This rod passes a sprung wheel leg's movement up to a bell crank on a field robot.

- It joins two bought rod ends with male M8 threads. Their ball centres are 134 mm apart at ride height.
- From each ball centre, the thread starts at 17 mm and the shank ends at 42 mm. A lock nut 4 mm thick goes on each.
- The upper ball sits between two plates 12 mm apart, which reach 12 mm from its centre toward the rod. The lower one sits in a slot 12.2 mm wide, whose edge reaches 11 mm.
- Worst load: 1.63 kN of push, with the leg fully up.
- The length must be adjustable, to trim each corner's ride height.
- Mud, rain and washing; 40 a year.

With ball joints at both ends the rod sees only push and pull, so a plain round bar will do. I take 14 mm 6061-T6, cut to 80 mm and tapped M8 at both ends.

The length follows from the rod ends: 134 less 27 mm at each end. Those 27 mm leave room for the lock nut, and keep the 14 mm bar out of the 12 mm gap above and the slot below.

Each shank then enters the bar by 42 - 27 = 15 mm, nearly twice the thread's diameter. The threads are 18 mm deep, which leaves 3 mm for shortening at each end. One turn of a rod end changes the length by 1.25 mm.

Round the thread the section is π/4 × (14² - 8²) = 104 mm², so 1.63 kN gives 16 MPa. The ends are chamfered 0.5 mm.

CAD program (build123d, mm):

```python
"""Pushrod."""

from build123d import *

PUSHROD_LEN = 134
PUSHROD_D = 14
ROD_END_NECK = 27
LEAD = 0.5
PITCH = {3: 0.5, 4: 0.7, 5: 0.8, 6: 1, 8: 1.25, 10: 1.5, 16: 2}
TAP_DEPTH = {4: 9, 5: 10, 6: 14, 8: 20}
Z = Vector(0, 0, 1)
UP, DOWN = (Align.CENTER, Align.CENTER, Align.MIN), (Align.CENTER, Align.CENTER, Align.MAX)
PUSHROD_BODY = (PUSHROD_D, PUSHROD_LEN - 2 * ROD_END_NECK, 8, 18)  # outside, length, thread, its depth


def drilled(d, depth, places, out=Z):
    """Holes into a face that looks along out."""
    with Locations(*[Plane(origin=p, z_dir=out).location for p in places]):
        Cylinder(d / 2, depth, align=DOWN, mode=Mode.SUBTRACT)


def tapped(d, places, out=Z, depth=None):
    """Blind threads, drilled three pitches deeper."""
    depth = depth or TAP_DEPTH[d]
    drilled(d, depth, places, out)
    drilled(d - PITCH[d], depth + 3 * PITCH[d], places, out)


def tapped_bar(d, length, thread, depth):
    with BuildPart() as bar:
        Cylinder(d / 2, length, align=UP)
        chamfer(bar.edges().filter_by(GeomType.CIRCLE), LEAD)
        tapped(thread, [(0, 0, length)], Z, depth)
        tapped(thread, [(0, 0, 0)], -Z, depth)
    return bar.part


result = tapped_bar(*PUSHROD_BODY)
```
